- The pivot on which one folding propeller blade swings.
- Heights are from the hub plate's underside:
  - hub plate, 0 to 5 mm, with a reamed 12 mm hole
  - wave washer and plastic washer, to 6.8 mm
  - blade eye, 12 mm bore, to 14.8 mm
  - plastic washer, to 15.8 mm
  - top strap, 15.8 to 18.3 mm, with an 8.5 mm hole
- An M6 button screw comes down through the strap. Tightening it must not squeeze the blade.
- The motor leaves 1.3 mm of room under the hub.
- The blade pulls sideways with 2.4 kN in hover, and up to double in manoeuvres.
- It works in chemical mist. The yearly need is 4,000.

The screw has to clamp something solid while the blade stays free, so the bush carries a shoulder at 15.8 mm that stops the strap. The washer stack keeps its own height whatever the screw's torque.

It is turned from 303 stainless bar, which cuts freely and resists the mist, then passivated. The journal is 11.8 mm, giving the blade 0.2 mm of play. Bearing pressure over the 8 mm eye is 2,400 / (11.8 x 8) = 25 MPa in hover and at most 51 MPa in manoeuvres.

Below, a 12.04 mm seat presses into the hub. A 14 mm head stops it from pulling through. The head is only 0.8 mm thick, which leaves 0.5 mm above the motor.

Above, an 8.46 mm spigot locates in the strap, so both ends of the bush are held. It ends 0.2 mm below the strap's top, and the screw's head therefore bears on the strap. The M6 thread runs right through.

The part in build123d (millimetres):

```python
"""Blade bush."""

from build123d import *

BELL_TOP = 95
HUB_T = 5
ROOT_T = 8
FRICTION_T = 1
STRAP_T = 2.5
BUSH_D, BUSH_PRESS, BUSH_PLAY, BUSH_HEAD = 12, 0.04, 0.2, (14, 0.8)  # hub and strap hold the bush, and it takes the blade's pull
BUSH_SPIGOT_D, SPRING_GAP = 8.5, 0.8  # the bolt pulls the strap up solid on the bush's shoulder; a wave washer sets the friction
BLADE_Z = BELL_TOP + HUB_T + SPRING_GAP + FRICTION_T + ROOT_T / 2
STRAP_Z = BLADE_Z + ROOT_T / 2 + FRICTION_T


def outline(corners, plane=Plane.XY):
    """A face through corners (u, v) or (u, v, radius)."""
    with BuildSketch(plane) as sketch:
        Polygon(*[c[:2] for c in corners], align=None)
        for u, v, radius in (c for c in corners if len(c) == 3):
            fillet(sketch.vertices().sort_by_distance((u, v, 0))[0], radius)
    return sketch.sketch.face()


def turn(profile, plane=Plane.XY, arc=360, mode=Mode.ADD):
    """Revolves a profile of (radius, height) about the plane's normal."""
    return revolve(outline(profile, Plane(plane.origin, plane.x_dir, -plane.y_dir)), Axis(plane.origin, plane.z_dir), arc, mode=mode)


def blade_bush_profile():
    """From the spigot in the strap over the blade's journal and the press seat in the hub to the head."""
    spigot, journal, seat = (BUSH_SPIGOT_D - 0.04) / 2, (BUSH_D - BUSH_PLAY) / 2, (BUSH_D + BUSH_PRESS) / 2
    shoulder = STRAP_Z - BELL_TOP
    top = shoulder + STRAP_T - 0.2
    return [(spigot - 0.3, top), (spigot, top - 0.3), (spigot, shoulder), (journal, shoulder), (journal, HUB_T), (seat, HUB_T - 0.5), (seat, 0), (BUSH_HEAD[0] / 2, 0),
            (BUSH_HEAD[0] / 2, -BUSH_HEAD[1])]


profile = blade_bush_profile()
with BuildPart() as bush:
    turn([(3, profile[0][1]), *profile, (3, profile[-1][1])])  # tapped M6 through

result = bush.part
```
